Backbone of a robot gripper, inside a plastic shell; 150 a year.

- Datum: wrist axis, x forward, z = 0 at the part's underside.
- Inside of the shell: tail radius 25 about the axis, widening forward at 15° a side; 58 each side from x 43; bowed nose at x 88.
- Below: a jaw rail, 115 long, across x 65, with M3 screws at y ±10, ±30, ±50; a worm motor with M2 screws at (33, ±5) and leads rising at (33, −26).
- A rack at x 45 to 50 slides 0.5 below the underside.
- Above: a camera, M2 at (81, ±9), and a circuit board, M3 at (16.5, 13) and (48, 0).
- The gripper hangs on M4 studs at (45, ±33). A levelling screw passes freely at (−19, 0) and sways.
- Shell and lid are screwed together through the part at (0, ±19) and (80.5, ±42), 2.9 screws.
- Load: each jaw is pushed outward by 20 N, at x 167 and 49 below the underside.

All neighbours sit on one of two parallel faces, so a flat plate does the whole job. It is a laser-cut 4 mm 6061 blank, with its holes drilled and tapped, then anodised.

The outline follows the shell's inside with a 0.4 mm gap, which makes it 115.2 mm wide and supports the jaw rail over its full length. At 4 mm there is thread for the rail and board screws. The grip bends the wide front part with 20 N × 51 mm = 1,020 N mm; over some 40 mm of width that is below 10 MPa. The push also acts 120 mm ahead of the rack that holds it, which bends the plate in its own plane with 20 N × 120 mm = 2,400 N mm. That adds 2.3 MPa; the total stays below 12 MPa, which is little for 6061.

A rack passes only 0.5 mm beneath, so the two M4 studs are countersunk into the underside. The levelling screw gets a 6.5 mm hole in which to sway. Shell screws pass through 3.4 mm holes, clamping the plate between shell and lid. A 10 mm hole lets the motor's leads up to the board.

The model, in OpenSCAD:

```openscad
// Chassis.

$fn = 96;

GRIP_BOARD_HOLES = [[-20.5, 13], [11, 0]];
GRIP_BOARD_X = 37;
WALL = 2;
COLLAR_D = 54;
GRIP_HALF = 60;
CHASSIS_T = 4;
KNOBS = [[45, -33], [45, 33]];
TAIL = [[-19, 0]];
TAIL_WAY = 6.5;
GRIP_POSTS = [[0, -19], [0, 19], [80.5, -42], [80.5, 42]];
JAW_X = 65;
JAW_RAIL_HOLES = [for (k = [0:5]) 20 * k - 50];
WORM_HOLES = [[33, -5], [33, 5]];
WORM_LEAD = [33, -26];
CAMERA_HOLES = [[81, -9], [81, 9]];
eps = 0.01;

function polar(r, angles) = [for (a = angles) r * [cos(a), sin(a)]];

module holes(points, d, start, end) {
    for (p = points)
        translate([p.x, p.y, start - eps])
            cylinder(d = d, h = end - start + 2 * eps);
}

// Countersinks for ISO 10642 heads, open towards -Z.
module sinks(points, thread, z) {
    for (p = points)
        translate([p.x, p.y, z - eps])
            cylinder(r1 = 1.12 * thread + eps, r2 = thread / 2, h = 0.62 * thread + eps);
}

module grip_outline(inset) {
    tail = polar(COLLAR_D / 2, [for (i = [0:60]) 105 + 2.5 * i]);
    shoulder = tail[0].y + (41 - tail[0].x) * tan(15);

    // The front bulges from x = 86 at its corners to x = 90 in the middle.
    bulge = 4;
    front_r = (GRIP_HALF * GRIP_HALF + bulge * bulge) / (2 * bulge);
    front_a = asin(GRIP_HALF / front_r);
    front = [for (p = polar(front_r, [for (i = [-16:16]) front_a * i / 16]))
        [p.x + 90 - front_r, p.y]];

    // Outer corners are rounded by 4, inner ones by 16, before the inset.
    offset(r = 4 - inset) offset(delta = -4)
        offset(r = -16) offset(delta = 16)
            polygon(concat(
                tail,
                [[41, -shoulder], [41, -GRIP_HALF]],
                front,
                [[41, GRIP_HALF], [41, shoulder]]
            ));
}

module chassis() {
    difference() {
        linear_extrude(CHASSIS_T) grip_outline(WALL + 0.4);
        holes(GRIP_POSTS, 3.4, 0, CHASSIS_T);
        holes(TAIL, TAIL_WAY, 0, CHASSIS_T);
        holes(KNOBS, 4.5, 0, CHASSIS_T);
        sinks(KNOBS, 4, 0);
        holes([for (y = JAW_RAIL_HOLES) [JAW_X, y]], 3, 0, CHASSIS_T);
        holes([for (p = GRIP_BOARD_HOLES) [p.x + GRIP_BOARD_X, p.y]], 3, 0, CHASSIS_T);
        holes(concat(WORM_HOLES, CAMERA_HOLES), 2.4, 0, CHASSIS_T);
        holes([WORM_LEAD], 10, 0, CHASSIS_T);
    }
}

chassis();
```
